Each tooth of a hob loads the drive of a gear hobbing machine with a jolt. A flywheel on top of its upright shaft is to smooth this out.
- Shaft: 28 mm diameter, with an 8 x 7 x 32 mm key. It stands 36 mm above the 40 mm ring that the wheel sits on. The ring's top is the datum.
- A 36 mm washer and an M10 bolt in the shaft's end hold the wheel down.
- A fixed flange of 130 mm diameter lies flush with the ring and must not be touched. All else below is at least 13 mm under the datum.
- Height available: 320 mm above the datum.
- Speed: 302 rpm as geared, 680 at most.
- When a tooth adds 90 N m for 0.01 s at 302 rpm, the speed may drop by 3%.
- It runs unguarded, so nothing on it may catch a hand.
- 60 a year.

A 3% drop from 31.6 rad/s allows 0.95 rad/s, so the wheel needs 90 x 0.01 / 0.95 = 0.95 kg m². Most of that belongs in the rim. A rim 404 mm across, 46 mm thick and 70 mm high weighs 26 kg and gives ½ x 26 x (0.202² + 0.156²) = 0.85 kg m². The web brings the total to about 1.0.

Cast iron gives this mass cheaply. The wheel is cast in a full mould, turned all over and balanced, since it reaches 680 rpm. The rim then runs at 14.4 m/s, which stresses it by only 7,200 x 14.4² = 1.5 MPa.

The web is a solid disc 23 mm thick, without spokes that could catch a hand. Underneath, only a 40 mm boss touches the ring; the wheel is cut back over the fixed flange.

The hub is 37 mm long, 1 mm more than the shaft's end, so the washer clamps the wheel and not the shaft.

The part in build123d (millimetres):

```python
"""Flywheel."""

import math
from functools import cache
from build123d import *

X = Vector(1, 0, 0)
Z = Vector(0, 0, 1)


def both(half, middle=0):
    return (middle - half, middle + half)


LEAD_IN = 0.5
SEAT = 28
HUB = 37
KEY_W = 8
KEYWAY_DEEP = 3.3
FLYWHEEL_D, FLYWHEEL_H = 404, 70
IRON = "cast iron"
RED = "#a8323a paint"
ADD = Mode.ADD
CUT = Mode.SUBTRACT
ORIGIN = Vector(0, 0, 0)
PIECES, MAKERS, TEETH = {}, {}, {}


def made(name, material, finish, teeth=None, **more):
    """Enters a made piece in the parts list."""
    return listed(name, {"folder": name.lower().replace(" ", "_").replace("-", "_"), "material": material, "finish": finish, **more}, teeth)


def listed(name, entry, teeth=None):
    def enter(maker):
        PIECES[name], MAKERS[name], TEETH[name] = entry, cache(maker), teeth
        return MAKERS[name]
    return enter


def along(at, axis):
    """The place at a point whose z runs along the axis."""
    return Location(Plane(at, x_dir=X if abs(axis.Z) > 0.99 else Z - axis * axis.Z, z_dir=axis))


def outline(corners):
    """A sketch from corners (u, v) or (u, v, radius)."""
    with BuildSketch(mode=Mode.PRIVATE) as sketch:
        points = [c[:2] for c in corners]
        area = sum(a[0] * b[1] - a[1] * b[0] for a, b in zip(points, points[1:] + points[:1]))
        Polygon(*(points if area > 0 else points[::-1]), align=None)
        rounded = [c for c in corners if len(c) > 2 and c[2]]
        for radius in sorted({r for *_, r in rounded}):
            fillet([min(sketch.vertices(), key=lambda p: math.dist((p.X, p.Y), (u, v))) for u, v, r in rounded if r == radius], radius)
    return sketch.sketch


def rectangle(u, v, r=0):
    return [(u[0], v[0], r), (u[1], v[0], r), (u[1], v[1], r), (u[0], v[1], r)]


def across(axis, at):
    """The sketch plane square to an axis: (y, z) for X, (x, z) for Y, (x, y) for Z."""
    return Plane.YZ.offset(at) if axis.X else Plane.XZ.offset(-at) if axis.Y else Plane.XY.offset(at)


def prism(axis, span, corners, mode=ADD):
    extrude(across(axis, span[0]) * outline(corners), span[1] - span[0], dir=axis, mode=mode)


def block(x, y, z, r=0, axis=Z, mode=ADD):
    """A box between limits, with its edges along the axis rounded."""
    x, y, z = (sorted(v) for v in (x, y, z))
    span, u, v = (x, y, z) if axis.X else (y, x, z) if axis.Y else (z, x, y)
    prism(axis, span, rectangle(u, v, r), mode)


def pocket(x, y, z, r=0, axis=Z):
    block(x, y, z, r, axis, CUT)


def spun(profile, at=ORIGIN, axis=Z, mode=ADD):
    """A profile of (radius, height) or (radius, height, corner radius), revolved."""
    revolve(along(at, axis) * (Plane.XZ * outline(profile)), Axis(at, axis), mode=mode)


def round_bore(span, d=SEAT):
    """A bore on z with a lead-in at each end."""
    (start, end), r = span, d / 2
    spun([(0, start), (r + LEAD_IN, start), (r, start + LEAD_IN), (r, end - LEAD_IN), (r + LEAD_IN, end), (0, end)], mode=CUT)


def keyed_bore(span, d=SEAT, width=KEY_W, deep=KEYWAY_DEEP):
    round_bore(span, d)
    pocket((0, d / 2 + deep), both(width / 2), span)


@made("Flywheel", IRON, RED)
def make_flywheel():
    r = FLYWHEEL_D / 2
    with BuildPart() as wheel:
        spun([(0, 0), (20, 0), (20, 2), (40, 2), (46, 14), (r - 52, 14, 6), (r - 46, 0), (r, 0, 2), (r, FLYWHEEL_H, 4), (r - 46, FLYWHEEL_H), (r - 52, HUB, 8), (0, HUB)])
        keyed_bore((0, HUB))
    return wheel.part


result = make_flywheel()
```
